- Moving half of the hinge that carries a centrifuge's lid.
- Datum: the lid's centre, at the height of its flat brim; mm, shut position.
- Lid: polycarbonate, rim radius 198 and 10 deep; its dome starts at radius 154. M3 x 10 screws come up through the 4.5 brim at (±72, 170) and (0, 186), y to the back.
- The shut lid lies on the housing's rubber top ring, radius 201, whose outer wall stands 13 to 21 down.
- Hinge axis: 214 back, 29 down, on a steel rod 7.94 across.
- The fixed hinge block lies on that axis, 200.6 wide at 8.5 below it and narrower above. Its top is 11 above the axis. Its back face runs 11 from the axis and leans 3° forward at the top.
- The lid must stop at 100° against this block.
- Two springs in the block push up under the leaf at x ±92, 17 in front of the axis, and together give 2.1 N·m. The lid's weight gives 1.8 N·m.
- The leaf should cover the block from above. Detergent wipes.
- 3,000 a year.

The leaf joins the lid to the rod, takes the springs' push and stops the lid at 100°. One moulding in PA6-GF30 does all three.

On the brim it is a plate 4.5 mm thick, starting at radius 166, clear of the dome. Three hexagonal pockets hold the M3 nuts flush with its top and keep them from turning, so the screws can be driven from below with one tool. Behind the rim the plate becomes a hood, 210 mm wide, which falls at 17° and covers the block.

Its side walls run down into two knuckles that straddle the block with less than 0.5 mm to spare on each side, so the lid can't shift sideways. Each knuckle has 4.4 mm of material round its 8.2 mm hole. The holes are drilled in line after moulding, since two moulded ones 200 mm apart could end up askew.

The hood's back wall ends 13 mm behind and 14.3 mm above the axis. Turned through 100°, that edge lands on the block's back, so no separate stop is needed.

The model, in CadQuery:

```python
"""Hinge leaf."""

from math import acos, atan2, cos, degrees, hypot, radians, sin, sqrt, tan
import cadquery as cq

DRAFT = 1
CLEAR_M3 = 3.4
LID_R = 198
LID_Z = 235
HANDLE_Z0 = -13
LEAF_SCREWS = [(-72, 170), (0, 186), (72, 170)]
NUT_POCKET_AF, NUT_POCKET_FLOOR = 5.8, 2.1
HINGE_Y = 214
HINGE_Z = 206
HINGE_DRAFT = 3
BARREL_R = 11
LID_OPEN = 100
LEAF_W, LEAF_FRONT_W, LEAF_FRONT_R, LEAF_SHOULDER_Y, LEAF_T, LEAF_EDGE, LEAF_FALL, LEAF_TAIL, LEAF_FLARE = 210, 170, 166, 180, 4.5, 3, 17, 13, 19
KNUCKLE_R = 8.5
KNUCKLE_REACH = 26
LEAF_RISE = (BARREL_R - LEAF_TAIL * cos(radians(LID_OPEN + HINGE_DRAFT))) / sin(radians(LID_OPEN + HINGE_DRAFT))  # the tail meets the block's back when the lid is open
LEAF_Z0, LEAF_Y1, LEAF_BROW_R = HINGE_Z + LEAF_RISE - LID_Z, HINGE_Y + LEAF_TAIL, LID_R + 2
ROD_HOLE = 8.2


def polar(r, angle):
    return r * cos(radians(angle)), r * sin(radians(angle))


def touching(point, r, way):
    """The angle at which a line from point touches a circle about the origin, on the one side or the other."""
    return degrees(atan2(point[1], point[0]) + way * acos(r / hypot(*point)))


def nut_pockets(spots, top):
    """Holes for the lid's screws, under hexagonal pockets that hold their nuts."""
    pockets = (
        cq.Workplane("XY", origin=(0, 0, NUT_POCKET_FLOOR))
        .pushPoints(spots)
        .polygon(6, NUT_POCKET_AF / cos(radians(30)))
        .extrude(top)
    )
    holes = cq.Workplane("XY").pushPoints(spots).circle(CLEAR_M3 / 2).extrude(top, both=True)
    return pockets.union(holes)


def lid_room(flare=9):
    """What the leaf leaves free for the lid's rim and the top ring."""
    return (
        cq.Workplane("XZ")
        .polyline([(0, 0), (LID_R + 0.5, 0), (LID_R + 0.5 + flare, 2 * HANDLE_Z0), (0, 2 * HANDLE_Z0)])
        .close()
        .revolve(360, (0, 0), (0, 1))
    )


def knuckle():
    """The leaf's right side wall, drawn down round the hinge's axis."""
    ends = [(-KNUCKLE_REACH, LEAF_RISE), (KNUCKLE_R + 0.3, LEAF_RISE)]
    touch = [polar(KNUCKLE_R, touching(end, KNUCKLE_R, way)) for end, way in zip(ends, (1, -1))]
    lug = (
        cq.Workplane("YZ")
        .moveTo(*touch[0])
        .lineTo(*ends[0])
        .lineTo(*ends[1])
        .lineTo(*touch[1])
        .threePointArc((0, -KNUCKLE_R), touch[0])
        .close()
        .extrude(LEAF_T, both=True)
    )
    top = LEAF_T / 2
    foot = top - 2 * LEAF_RISE * tan(radians(DRAFT / 2))
    drafted = (
        cq.Workplane("XZ")
        .polyline([(-top, LEAF_RISE), (-foot, -LEAF_RISE), (foot, -LEAF_RISE), (top, LEAF_RISE)])
        .close()
        .extrude(50, both=True)
    )
    return lug.intersect(drafted).translate(((LEAF_W - LEAF_T) / 2, HINGE_Y, HINGE_Z - LID_Z))


def leaf_body(inset):
    """Flat on the lid's brim; beyond the rim it falls away as a cone, so that it stays behind the dome."""
    front_y = sqrt(LEAF_FRONT_R**2 - LEAF_FRONT_W**2 / 4)
    lean = atan2((LEAF_W - LEAF_FRONT_W) / 2, LEAF_SHOULDER_Y - front_y)
    side, shoulder_y = LEAF_W / 2 - inset, LEAF_SHOULDER_Y + inset * tan(lean / 2)
    flank = 55  # the slanting sides run on into the front circle
    half = [
        (side, LEAF_Y1 - inset),
        (side, shoulder_y),
        (side - flank * sin(lean), shoulder_y - flank * cos(lean)),
    ]
    outline = [*half[::-1], *((-x, y) for x, y in half)]
    plan = (
        cq.Sketch()
        .polygon([*outline, outline[0]])
        .circle(LEAF_FRONT_R + inset, mode="s")
        .reset()
        .vertices("not >Y")
        .fillet(9)
        .reset()
        .vertices(">Y")
        .fillet(2.5 if inset else 4)
        .reset()
    )

    top = LEAF_T - inset
    fall = radians(LEAF_FALL)
    reach = (15 + top) * tan(fall / 2)
    above = (
        cq.Workplane("XZ")
        .moveTo(0, top)
        .lineTo(LEAF_BROW_R - reach, top)
        .tangentArcPoint((LEAF_BROW_R + reach * cos(fall), top - reach * sin(fall)), relative=False)
        .lineTo(LEAF_BROW_R + 80, top - 80 * tan(fall))
        .lineTo(LEAF_BROW_R + 80, top + 40)
        .lineTo(0, top + 40)
        .close()
        .revolve(360, (0, 0), (0, 1))
    )
    body = (
        cq.Workplane("XY", origin=(0, 0, LEAF_Z0))
        .placeSketch(plan)
        .extrude(2 * LEAF_T - LEAF_Z0, taper=DRAFT)
        .cut(above)
    )

    # the rim between the upper faces and the side walls
    upper = body.faces().filter(lambda face: face.normalAt().z > 0.5).edges().vals()
    walls = body.faces().filter(lambda face: abs(face.normalAt().z) < 0.5).edges().vals()
    rim = [edge for edge in upper if any(edge.isSame(other) for other in walls)]
    return body.newObject(rim).fillet(2 if inset else LEAF_EDGE)


drilled = True

leaf = (
    leaf_body(0)
    .cut(leaf_body(LEAF_T))
    .cut(lid_room(LEAF_FLARE))
    .union(knuckle())
    .union(knuckle().mirror("YZ"))
    .cut(nut_pockets(LEAF_SCREWS, LEAF_T))
)
if drilled:
    rod = (
        cq.Workplane("YZ", origin=(0, HINGE_Y, HINGE_Z - LID_Z))
        .circle(ROD_HOLE / 2)
        .extrude(LEAF_W, both=True)
    )
    leaf = leaf.cut(rod)

result = leaf
```
